Under the 1 mm steel tray of a microplate dispenser, this frame carries the plate and three fences around it, and takes up to 100 N when nozzles are driven onto the plate. From the middle between the fences (x back, y left), the tray spans x -49.5 to 57 and y ±72.5 mm, the plate's front and rear edges lie at x -43.1 and 42.4, where fingers must grip them, and a carriage supports the frame only from x 49.5 to 64, y -48 to 69, 5 mm below the tray's top, with 2.5 mm pins at 59, 60 and 59, -28, and threads for M2.5 screws, put in from above through the tray, at x 53.5, y 64.5, 30 and -23.5. A lever below, pivoted at 50, -54.5, sends a 6 mm square post up through the frame 12 mm from its pivot and must be stopped after 22° of swing; the nozzles' push acts no further forward than x -5.5, and 300 frames are needed a year.

The frame hangs forward from its rear edge, so bending sets its thickness. It is laser-cut from 4 mm aluminium 6061-T6, drilled and anodised. The weakest section crosses the rear finger opening at x 46.5, where 89 mm of width remains: 100 N x 52 mm x 6 / (89 x 4²) = 22 MPa, where it yields near 275. The load sinks by about 100 x 55³ / (3 x 69,000 x 89 x 4³ / 12) = 0.17 mm.

Behind the tray, the frame runs on to x 63.5, for 14 mm of seat. Two 2.6 mm holes fit over the pins. Three 2.9 mm holes pass the screws that hold tray and frame down on the carriage.

A front notch, 12 mm deep, reaches 5.6 mm under the plate, and a rear window of 12 x 39 mm reaches 4.9 mm under it, so finger and thumb can grip both edges. The ends of a slanted slot stop the post. Seven holes let the fences be screwed on from below.

The model, in CadQuery:

```python
"""Tray frame."""

import cadquery as cq

CLEAR = {2.2: 2.5, 2.5: 2.9, 3: 3.4, 4: 4.5}
nest = (86.2, 128.4)
plate = (85.48, 127.76)
plate_r = 3.18
tray_x, tray_half, tray_t, frame_t, frame_back = (-49.5, 57), 72.5, 1, 4, 63.5
grip_notch, grip_window = (12, 23, 35), (37.5, 49.5, -17, 22)
under = -tray_t - frame_t
tray_screws = [(53.5, y) for y in (64.5, 30, -23.5)]
carrier_pins = [(59, y) for y in (60, -28)]
fence_screws = {"far": [(-46.3, 46), (0, 68.3), (46.5, 34)], "near": [(-46.3, -44), (-12, -68.3)], "rear": [(46.5, -21), (46.5, -33)]}
pusher_at = (50, -54.5, 0)
post = 6
pusher_shut, pusher_swing = -10, (-19, 3)  # degrees from held open: on a nominal plate, and at its stops


def turn(angle):
    return cq.Location((0, 0, 0), (0, 0, 1), angle)


def spot(place, x=0, y=0):
    return (place * cq.Location((x, y, 0))).toTuple()[0][:2]


PLATE = cq.Location(((plate[0] - nest[0]) / 2, (nest[1] - plate[1]) / 2, 0))  # pushed into the far front corner
CORNER = (
    PLATE
    * cq.Location((plate[0] / 2 - plate_r, plate_r - plate[1] / 2, 0))
    * turn(-45)
    * cq.Location((plate_r + post / 2, 0, 0))
)
PIVOT = cq.Location(pusher_at)
POST_STOPS = [PIVOT * turn(a - pusher_shut) * PIVOT.inverse * CORNER for a in pusher_swing]

(x0, x1), (notch, inner, outer) = tray_x, grip_notch
base = cq.Workplane("XY", origin=(0, 0, under))

tray = (
    base.polyline([
        (x0, -tray_half), (x1, -tray_half), (x1, tray_half), (x0, tray_half),
        (x0, outer), (x0 + notch, inner), (x0 + notch, -inner), (x0, -outer),
    ])
    .close()
    .extrude(frame_t)
    .edges("|Z").edges("not(<Y or >Y)").fillet(4)
    .edges("|Z").edges("<Y or >Y").fillet(1)
)

window = (
    base.box(grip_window[1] - grip_window[0], grip_window[3] - grip_window[2], frame_t, centered=False)
    .edges("|Z").fillet(0.5)
    .translate((grip_window[0], grip_window[2], 0))
)

slot = [
    spot(POST_STOPS[k], x * post / 2, y * (post / 2 + 0.7))
    for k, x, y in ((0, -1, 1), (0, -1, -1), (0, 1, -1), (1, 1, -1), (1, 1, 1))
]
post_slot = base.polyline(slot).close().extrude(frame_t).edges("|Z").fillet(0.6)

back = (
    base.box(frame_back - (tray_x[1] - 4), 65 + 59, frame_t, centered=False)
    .edges("|Z").fillet(1)
    .translate((tray_x[1] - 4, -59, 0))
)

frame = (
    tray.cut(window)
    .cut(post_slot)
    .union(back)
    .faces(">Z").workplane(origin=(0, 0, 0))
    .pushPoints(tray_screws + [pusher_at[:2]]).hole(CLEAR[2.5])
    .pushPoints(carrier_pins).hole(2.6)
    .pushPoints([p for side in fence_screws.values() for p in side]).hole(CLEAR[2.2])
)

result = frame
```
